Each track's front idler slides fore and aft in a steel guide. This piece closes the guide from above and keeps its two sides upright and parallel.

Datum: the front face of the guide's bulkhead, on the track's centre line, level with its top edge. The bulkhead is 30 mm thick and 452 wide. Two side plates, 12 thick with their outer faces 226 from the centre line, run 610 forward from it at the same level.

An M16 bolt, 24 across flats, stands 245 ahead of the datum with its head 88 below. A socket must reach it from above before the track goes on. The idler's rim comes back to 682 ahead of the datum, and the track's teeth pass 65 above it.

The 130 kN recoil goes into the bulkhead, not through this piece. It works in silt and water. We need 20 a year.

The piece only has to tie three plate edges together and leave a way to one bolt, so it is a flat laser-cut plate of S355, welded on.

It is 640 × 452 mm. The width is flush with the outer faces of the sides. The length covers their 610 mm and runs 30 mm back over the bulkhead, so that one plate joins all three. Its front end stays at least 72 mm clear of the idler at full recoil.

It is 12 mm thick like the sides, which leaves 53 mm under the passing teeth.

A 60 mm hole stands 245 mm ahead of the bulkhead, over the M16 bolt. A socket for 24 mm flats is about 34 mm across, so it passes with some 13 mm to spare all round.

The part in CadQuery (millimetres):

```python
"""Guide plate."""

import cadquery as cq

WHEEL_GAP = 18
PLATE = 12
IDLER_HUB_L = 420
ARM_Y = IDLER_HUB_L / 2 + WHEEL_GAP
GUIDE_X = (700, 1310)
BULKHEAD_T = 30
GUIDE_HALF = ARM_Y - 2
RAM_BOLT_X = 945


def guide_plate(end):
    """The hole lets a socket reach the M16 bolt from above."""
    length = end - GUIDE_X[0] + BULKHEAD_T
    return (
        cq.Workplane("XY")
        .box(length, 2 * GUIDE_HALF, PLATE, centered=(False, True, False))
        .translate((-BULKHEAD_T, 0, 0))
        .cut(
            cq.Workplane("XY")
            .center(RAM_BOLT_X - GUIDE_X[0], 0)
            .circle(60 / 2)
            .extrude(PLATE)
        )
    )


result = guide_plate(GUIDE_X[1])
```
